At each end of an air cylinder the piston, already slowed by trapped air, lands on a soft stop and rests there.
- The stop sits in a seat 37.5 mm across and 1 mm deep. The piston must come to rest 4 mm from the face round that seat.
- An 18 mm spear on the piston passes through the front stop into a 20 mm bore. At the rear a fixed spear has a 16 mm foot.
- In the front seat a 3 mm air hole, centred 15 mm from the axis, must stay open. At rest, air must reach the piston's whole face.
- Landing energy about 0.25 J; resting force up to 1,030 N, from air and hanging weight.
- Greased air, 3 to 7 bar, with brief peaks of 17 bar.
- 1,000 a year, one shape for both ends.

Nitrile stands the grease, and a hard grade, 90 Shore A, keeps the rest position from wandering with pressure. The ring is 5 mm thick: 1 mm in the seat and 4 mm proud.

Outside it is 37 mm, an easy drop into the seat. The 21 mm bore clears the front spear by 1.5 mm a side and also passes the 16 mm foot at the rear, so one part serves both ends.

An 8 mm gap makes it an open ring. Glued with the gap over the 3 mm hole, it leaves the hole free and lets air out to the rim of the piston. That leaves 665 mm2 of rubber, which carries 1,030 N at 1.5 MPa.

The flat shape is cut from sheet in one stroke of a steel-rule die. The landing is still to be tested.

The model, in CadQuery:

```python
"""Bumper."""

import cadquery as cq

BUMPER_D = 37
BUMPER_BORE = 21
BUMPER_T = 5
BUMPER_GAP = 8  # glued in line with the bleed hole; lets air reach the whole face of the piston at rest

result = (
    cq.Workplane("XY")
    .circle(BUMPER_D / 2)
    .circle(BUMPER_BORE / 2)
    .extrude(BUMPER_T)
    .cut(
        cq.Workplane("XY").box(
            BUMPER_D, BUMPER_GAP, BUMPER_T, centered=(False, True, False)
        )
    )
)
```
